Design the outer side plate of a crawler's track module. It ties drive wheel and idler together on the side away from the hull. The datum is the drive axle, with x toward the idler and y up.

- Drive axle: its bush has a 20 mm shoulder that presses into the plate at (0, 0).
- Idler rod: 12 mm, at (220, 0). It must shift 2 mm each way to set the belt's tension, and is then clamped by two M4, 13 mm above and below it.
- Spacer block to the inner plate: M5 at (142, 37) and (162, 37).
- Belt: 40 mm wide, between plates 42 mm apart. Round each axle its edge, teeth aside, reaches from radius 48.3 to 55. The wheels have no flanges, so the plates must keep the belt on, and they may not touch the ground.
- Radial load up to 174 N at the drive axle.
- Wet and gritty; 100 a year.

The belt's own section sets the outline. An end radius of 52 mm covers the inner 3.7 mm of the belt's edge and stays 3 mm inside its running face. The plate therefore guides the belt with 1 mm at each side and clears a flat floor. Straight flanks join the two ends, so the guiding continues along both runs.

I cut it by laser from 3.04 mm 6061-T6 sheet, bore the bush seat and hard anodise it. Laser cutting needs no tool of its own. The load is small: 174 / (20 × 3.04) = 2.9 MPa in the bush seat.

At the idler there are three parallel slots, each with 4 mm of travel. The middle one passes the rod with 0.4 mm of play, and the outer two, 4.8 mm wide, pass the clamping screws. Two 5.5 mm holes take the screws of the spacer block.

The part in build123d (millimetres):

```python
"""Outer plate."""

from build123d import *

CLEAR = {3: 3.4, 4: 4.5, 5: 5.5, 6: 6.6}
THIN = 3.04
CENTRES = 220
PLATE_D = 104
BOSS_SCREW_R = 13
TENSION = 4
SLOT_W = 4.8
HUB_SEAT = 20
STRAP_X = 152
STRAP_SCREWS = [(STRAP_X + u, 37) for u in (-10, 10)]
SHAFT_D = 12
CUT = Mode.SUBTRACT


def both(size):
    return (-size, size)


thickness = THIN
seat = HUB_SEAT
boss_screw_r = BOSS_SCREW_R
screws = STRAP_SCREWS

with BuildPart() as plate:
    with BuildSketch():
        with Locations((CENTRES / 2, 0)):
            SlotCenterToCenter(CENTRES, PLATE_D)
        Circle(seat / 2, mode=CUT)
        with Locations((CENTRES, 0)):  # the rod slides here to tension the belt
            SlotCenterToCenter(TENSION, SHAFT_D + 0.4, mode=CUT)
            with Locations(*[(0, y) for y in both(boss_screw_r)]):
                SlotCenterToCenter(TENSION, SLOT_W, mode=CUT)
        with Locations(*screws):
            Circle(CLEAR[5] / 2, mode=CUT)
    extrude(amount=thickness)

result = plate.part
```
